A robot holds this plate under a printing nozzle, tilts it, and carries the finished print away. Prints start with a footprint of up to 180 mm and need at least 25 mm of free margin all round.

The plate sits on a round adapter, 80 mm across, with four M6 threads on a 40 mm circle. The adapter also has an open 6 mm hole, 31.5 mm from the centre, with a locating pin in it, pressed into the flange behind. The plate must keep that pin from working its way out. Nothing may stand above the printing face. The nozzle can press with 50 N at the rim, and the plate may give by 0.1 mm at most. Operators handle it with bare hands. Weight counts against the robot's load. Please plan for 1,000 a year.

A flat disc does everything asked, so it is laser cut from 6061-T6 sheet. The work left is drilling, countersinking, breaking the edges and painting.

The diameter is 262 mm, which leaves 41 mm round the largest footprint.

Stiffness sets the thickness. I take only a strip as wide as the adapter, 80 mm, reaching 91 mm from its edge to the rim. With 8 mm sheet, 50 N bends it by 50 × 91³ / (3 × 70,000 × 3,413) = 0.05 mm. With 6 mm it would be 0.12 mm, too much. The disc weighs about 1.2 kg.

Four countersinks 13.5 mm wide take M6 flat-head screws flush with the printing face. There is no hole over the locating pin, so the plate itself shuts it in. Both outlines have a 0.4 mm chamfer for the operators' hands.

CAD program (CadQuery, mm):

```python
"""Build plate."""

import cadquery as cq

CLEARANCE = {3: 3.4, 4: 4.5, 5: 5.5, 6: 6.6, 8: 9, 10: 11, 12: 13.5, 16: 18}
EDGE_BREAK = 0.4  # chamfer on the plate's upper and lower outlines
BUILD_PLATE_D, BUILD_PLATE_H, COUNTERSINK = 262, 8, 13.5
BOLT_PCD, BOLT_COUNT, BOLT_SIZE = 40, 4, 6

plate = (
    cq.Workplane("XY")
    .circle(BUILD_PLATE_D / 2)
    .extrude(BUILD_PLATE_H)
    .edges("%CIRCLE")
    .chamfer(EDGE_BREAK)
    .faces(">Z")
    .workplane(origin=(0, 0, BUILD_PLATE_H))
    .polarArray(BOLT_PCD / 2, 0, 360, BOLT_COUNT)
    .cskHole(CLEARANCE[BOLT_SIZE], COUNTERSINK, 90)
)

result = plate
```
